- Closes the opening where a flat lead leaves a small servo's aluminium cover, and keeps pulls on the lead off the solder joints.
- Lead: three 0.8 mm cores side by side, 2.4 x 0.8. It passes x -1.2, z 2.32 and runs toward +x, 30° downward. It may be bonded.
- Opening: x -0.7 to 1.7, 4.0 wide, corners R0.8, cut straight up through a sloping wall. The outer face climbs at 35° from z 0.56 at x -0.7, and flattens to z 2.13 at x 1.7. Nothing may stand out of it.
- Inside: the floor round the opening is at z 3.2. On the -x side a step at z 1.0, as wide as the opening, leads up to it.
- A circuit board lies above at z 4.4.
- The cover is slid on over this part last.
- 10,000 a year, dry, some grease.

It has to squeeze into a metal edge and grip a soft ribbon, near grease: moulded NBR does all three.

The slot follows the lead's 30° slope and measures 2.25 x 0.65, which is 0.15 under the ribbon both ways. The ribbon is bonded in, so a pull goes into the rubber and not to the solder.

Two features pass that pull to the cover. A flange 1 mm high overlaps the floor by 0.5 at the sides and at the +x end, and a heel rests on 0.8 of the step at z 1. The flange ends 0.2 below the board.

The body is 4.4 wide, so the opening squeezes it by 0.2 a side. Toward the outside its flanks taper below z 1.6, because the cover must find its way over them. Alone that would serve only the -x end: the wall climbs past the taper, so the outer end would be narrower than the opening only up to x 0, and from x 0.8 on it would be the full 4.4 and catch the cover's edge by 0.2 a side. So the outer edge also has a bevel that climbs with the wall, 0.4 wide and 0.5 high along both flanks, and 0.3 wide and 0.5 high across the +x end. The outer end is then 3.6 wide at most, 0.2 a side inside the opening. Its corners at the -x end are R1.1, because R0.8 on the wider body would catch the opening's corners by 0.1. The outer end is cut to the slope of the wall and lies flush.

In the mould the part lies tilted, so that one straight blade cores the slot.

CAD program (FreeCAD, mm):

```python
"""Lead seal. A grommet on the lead, flush with the ramp. The window squeezes it, and its flange and heel pass the lead's pull to the bottom cover."""

import math
import FreeCAD as App
import Part
from FreeCAD import Vector

case_l = 23.5
case_w = 8
bottom_h = 6
step_h, ramp_x, ramp_angle, ramp_r, heel_r = 2.7, -1.5, 35, 6, 1.5
floor = 0.5
fine_r = 0.8
z_board = 4.4
lead_pad_x = -2.4
z_shelf = step_h + floor
channel_z = 1
window_x0, window_x1, window_w = -0.7, 1.7, 4
seal_x0, seal_flange, seal_h, seal_grip, slot_squeeze = -1.5, 0.5, 1, 0.2, 0.15
seal_bevel, seal_bevel_top, seal_corner_r = 0.4, 2.6, 1.1  # the outer end's lead-in, its height at the +x end, and the corners that clear the window's
core_d = 0.8
lead_bend = 3 * core_d
lead_slope = 30
slot_x = lead_pad_x + lead_bend * (1 - math.sin(math.radians(lead_slope)))
slot_z = z_board - lead_bend * math.cos(math.radians(lead_slope))


def prism_x(points):
    """A (y, z) profile, case_w long to both sides along x."""
    corners = [Vector(-case_w, y, z) for y, z in points]
    return Part.Face(Part.makePolygon(corners + corners[:1])).extrude(Vector(2 * case_w, 0, 0))


def prism_y(points):
    """An (x, z) profile, case_w long to both sides along y."""
    corners = [Vector(x, -case_w, z) for x, z in points]
    return Part.Face(Part.makePolygon(corners + corners[:1])).extrude(Vector(0, 2 * case_w, 0))


def sole_body():
    """The bottom cover seen from the side: deep under the motor, shallow under the output."""
    crest_x = ramp_x + step_h / math.tan(math.radians(ramp_angle))
    sole = prism_y([(-case_l, 0), (ramp_x, 0), (crest_x, step_h), (case_l, step_h), (case_l, bottom_h), (-case_l, bottom_h)])
    for x, z, radius in ((crest_x, step_h, ramp_r), (ramp_x, 0, heel_r)):
        corner = Vector(x, 0, z)
        sole = sole.makeFillet(radius, [e for e in sole.Edges if e.CenterOfMass.distanceToPoint(corner) < 1e-4])
    return sole


def slot_block(x0, x1, width, z0, height, radius=fine_r):
    block = Part.makeBox(x1 - x0, width, height, Vector(x0, -width / 2, z0))
    return block.makeFillet(radius, [e for e in block.Edges if e.BoundBox.ZLength > height / 2])


def lead_slot(reach):
    """The grommet's slot, smaller than the ribbon that it grips, and reach long to both sides."""
    r = (core_d - slot_squeeze) / 2
    end = (3 * core_d - slot_squeeze) / 2
    y = end - r
    outline = Part.Wire([
        Part.LineSegment(Vector(-reach, -y, -r), Vector(-reach, y, -r)).toShape(),
        Part.Arc(Vector(-reach, y, -r), Vector(-reach, end, 0), Vector(-reach, y, r)).toShape(),
        Part.LineSegment(Vector(-reach, y, r), Vector(-reach, -y, r)).toShape(),
        Part.Arc(Vector(-reach, -y, r), Vector(-reach, -end, 0), Vector(-reach, -y, -r)).toShape(),
    ])
    slot = Part.Face(outline).extrude(Vector(2 * reach, 0, 0))
    slot.Placement = App.Placement(Vector(slot_x, 0, slot_z), App.Rotation(Vector(0, 1, 0), lead_slope))
    return slot


slotted = True

side = window_w / 2 + seal_grip
seal = slot_block(window_x0, window_x1, 2 * side, 0, z_shelf, seal_corner_r)
seal = seal.fuse(slot_block(seal_x0, window_x1, 2 * side, channel_z, z_shelf - channel_z)).removeSplitter()

# the sides taper for a lead-in
taper = prism_x([(side - 3 * seal_grip, 0), (side + 3 * seal_grip, z_shelf), (side + 3 * seal_grip, 0)])
seal = seal.cut(taper).cut(taper.mirror(Vector(0, 0, 0), Vector(0, 1, 0)))

# a bevel along both flanks climbs with the ramp
bevel = prism_x([(side - 2 * seal_bevel, -seal_bevel), (side + seal_bevel, 2 * seal_bevel), (side + seal_bevel, -seal_bevel)])
for flank in (bevel, bevel.mirror(Vector(0, 0, 0), Vector(0, 1, 0))):
    flank.Placement = App.Placement(Vector(ramp_x, 0, 0), App.Rotation(Vector(0, 1, 0), -ramp_angle))
    seal = seal.cut(flank)

# and another crosses the +x end
seal = seal.cut(prism_y([
    (window_x1 - seal_bevel, seal_bevel_top - 2 * seal_bevel),
    (window_x1 + seal_bevel, seal_bevel_top + 2 * seal_bevel),
    (window_x1 + seal_bevel, seal_bevel_top - 2 * seal_bevel),
]))

flange = slot_block(seal_x0, window_x1 + seal_flange, window_w + 2 * seal_flange, z_shelf, seal_h)
seal = seal.fuse(flange).removeSplitter()
seal = seal.common(sole_body())
if slotted:
    seal = seal.cut(lead_slot(case_w))

result = seal.removeSplitter()
Part.show(result)
```
